- Sits between the domed end of a hinge rivet and the ear of a corkscrew's lever, on each side of the tool: 600,000 a year.
- Rivet shank 2.5 mm; dome 3.5 mm across. The hole in the ear is 2.7 mm.
- It lies on the flat floor, 6.2 mm across, of a recess 1 mm deep.
- The rivet is spun over on it until the lever moves with a light drag.
- It is in plain view and gets wet.

The dome overlaps the ear's hole by only 0.4 mm all round, too narrow a ring to set a steady drag on. The washer spreads that force over a ring 5.4 mm across.

It leaves 0.4 mm free all round on the recess floor, so it lies flat and clear of the slope. At 0.6 mm thick it stays 0.4 mm below the ear's outer face.

The hole is 2.7 mm, the same as the ear's. The washer is pierced and blanked from 304 strip in a compound die and then tumbled, which takes off the burr. The stainless needs no plating.

CAD program (CadQuery, mm):

```python
"""Washer."""

import cadquery as cq

HOLE_D = 2.7
WASHER_D, WASHER_T = 5.4, 0.6

result = (
    cq.Workplane("XY")
    .workplane(offset=-WASHER_T / 2)
    .circle(WASHER_D / 2)
    .circle(HOLE_D / 2)
    .extrude(WASHER_T)
)
```
